At each end of a guide carriage an oiled felt wipes the rail. This part holds the felt, covers the carriage's end and must come off by hand.

Datum: v from the carriage plate's back toward the barrel, w from the rail's centre plane.
- Carriage end: flat, from v -13.5 to 21.5 and w ±42, its barrel-side corners sloping from w 42 at v 8 to w 30 at v 21.5.
- Rail: w ±21, top at v 0.5, running on toward the barrel; 45 degree side grooves to w ±16.5, centred at v 11, with tracks 0.7 mm proud of their flanks.
- Felt: 2 mm thick, v -2.5 to 20, w ±24, cut to the rail inside.
- Plate's end: 3 mm hole, 4 mm deep, at v -7.5, w 0. Two grooves from v -5.5 to 0, outer walls at w ±15.8, each undercut 2.2 mm deep from 10 to 14 mm inward.
- End blocks pass at v 22.5.

Indoors, dusty, oil on the felt. 1,200 a year.

Cover, felt holder and clips can be one moulding, and PA6 bends enough for clips and resists oil. It follows the carriage's outline, 3.5 mm thick, with edges rounded 0.5 mm.

The opening clears rail and tracks by 0.4 mm at the carriage, widening to 0.5 mm outside, so only felt touches. The felt's pocket is 1.9 mm deep: 0.1 mm less than the felt, which is therefore pinched against the carriage.

A tapered pilot, 3 mm long, enters the middle hole and centres the plate round the rail. Two hooks enter the grooves, and their barbs spring outward into the undercuts 10 mm in. Each is 1.7 mm thick at the catch and has to bend 0.6 mm: 1.5 × 1.7 × 0.6 / 10² is about 1.5% strain, which nylon takes repeatedly. The barbs' backs slope at 55 degrees, so a straight pull frees the plate. I estimate 35 N, to be tested.

A plain edge would give fingers nothing to pull by: it is flush with the carriage, only 3.5 mm high, drafted and soon oily. So the plate has a nail notch in each side at w ±42, open toward the carriage: from v -8 to 4, 1.5 mm high and 2 mm deep, which leaves 2 mm of nylon over the nail. A pull there, well outside the hooks, also bends the plate and spreads them, and may take more than a straight pull. The test is therefore to be made at the notches, with one side lifted first.

CAD program (CadQuery, mm):

```python
"""Wiper plate. Lies on the carriage's end at x = 0, with y = v - 48.5 and z = w; its two hooks spring apart into catches in the carriage plate, and its pilot centres it round the rail."""

from math import radians, sqrt, tan
import cadquery as cq

RAIL_W = 42
RAIL_FACE = -48
VEE_Y = -37.5
VEE_FLOOR = 16.5
WIRE_FLATS = 3.4
WIRE_OFF = 6.5
WIRE_Z = 18
CARRIAGE_W = 84
LOAD_FACE = -62
SHOE_BACK = -27
SHOE_KNEE_Y = -40.5
SHOE_KNEE_Z = 30
WIPER_T, WIPER_GAP, WIPER_EDGE_R = 3.5, 0.4, 0.5
FELT_POCKET = 1.9
FELT_W = 3
FELT_PLAY = 0.1
HOOK_Y, HOOK_Z, HOOK_W, HOOK_T, HOOK_L, HOOK_BARB, HOOK_NOSE = -54, 13, 2.8, 1.7, 10, 0.6, 3
HOOK_BACK = (HOOK_BARB + 0.1) / tan(radians(55))  # length of the barb's sloped back: a pull of about 35 N unclips the plate
HOOK_DRAFT = 0.1  # on each side, from root to barb
DUCT_W = 5.6
HOOK_FACE = HOOK_Z + DUCT_W / 2 - 0.1
PILOT_Y, PILOT_D, PILOT_L = -56, 3, 3
NAIL_Y, NAIL_L, NAIL_H, NAIL_DEPTH = -50.5, 12, 1.5, 2  # notches by which fingernails pull the plate off
ROLLER_Z = WIRE_Z + WIRE_OFF


def both_flanks(half):
    """A closed outline from its half on the positive side of the second coordinate."""
    return half + [(a, -b) for a, b in reversed(half)]


def rail_window(gap):
    """The rail's outline over its raceways, grown by a gap and open toward the barrel."""
    top, floor = RAIL_W / 2 + gap, VEE_FLOOR + gap
    reach = (WIRE_OFF * sqrt(2) - WIRE_FLATS / 2 - gap) * sqrt(2) - ROLLER_Z
    return both_flanks([(0, top), (VEE_Y + reach + top, top), (VEE_Y + reach + floor, floor),
                        (VEE_Y - reach - floor, floor), (VEE_Y - reach - top, top), (RAIL_FACE - gap, top)])


def felt_outline(play=0):
    return both_flanks([(SHOE_BACK - 1.5 + play, RAIL_W / 2 + FELT_W + play), (RAIL_FACE - FELT_W - play, RAIL_W / 2 + FELT_W + play)])


corners = both_flanks([(SHOE_BACK, SHOE_KNEE_Z), (SHOE_KNEE_Y, CARRIAGE_W / 2), (LOAD_FACE + 0.2, CARRIAGE_W / 2)])
outline = cq.Sketch().polygon(corners + corners[:1]).vertices().fillet(0.8)
wiper = (
    cq.Workplane("YZ")
    .placeSketch(outline)
    .extrude(WIPER_T, taper=1.5)
    .faces(">X").edges().fillet(WIPER_EDGE_R)
)

window = (
    cq.Workplane("YZ")
    .polyline(rail_window(WIPER_GAP)).close()
    .workplane(offset=WIPER_T)
    .polyline(rail_window(WIPER_GAP + 0.1)).close()
    .loft()
)
felt = cq.Workplane("YZ").polyline(felt_outline(FELT_PLAY)).close().extrude(FELT_POCKET)
nails = (
    cq.Workplane("YZ")
    .pushPoints([(NAIL_Y, side * CARRIAGE_W / 2) for side in (1, -1)])
    .rect(NAIL_L, 2 * NAIL_DEPTH)
    .extrude(NAIL_H)
)
wiper = wiper.cut(window).cut(felt).cut(nails)

pilot = cq.Solid.makeCone(PILOT_D / 2 - 0.05, PILOT_D / 2 - 0.12, PILOT_L,
                          cq.Vector(0, PILOT_Y, 0), cq.Vector(-1, 0, 0))
wiper = wiper.union(cq.Workplane(obj=pilot))

crest, tip, back = -HOOK_L - HOOK_BACK, -HOOK_L - HOOK_NOSE, HOOK_FACE - HOOK_T
for side in (1, -1):
    sections = []
    for x, inner, outer, draft_in in ((0, back - 0.3, HOOK_FACE, 0), (-HOOK_L, back, HOOK_FACE, HOOK_DRAFT),
                                      (crest, back + 0.02, HOOK_FACE + 0.1 + HOOK_BARB, HOOK_DRAFT), (tip, back + 0.1, HOOK_FACE - 0.5, 2 * HOOK_DRAFT)):
        section = cq.Workplane("YZ", origin=(x, HOOK_Y + HOOK_W / 2, side * (inner + outer) / 2))
        sections.append(section.rect(HOOK_W - 2 * draft_in, outer - inner).val())
    wiper = wiper.union(cq.Workplane(obj=cq.Solid.makeLoft(sections, True)))

result = wiper
```
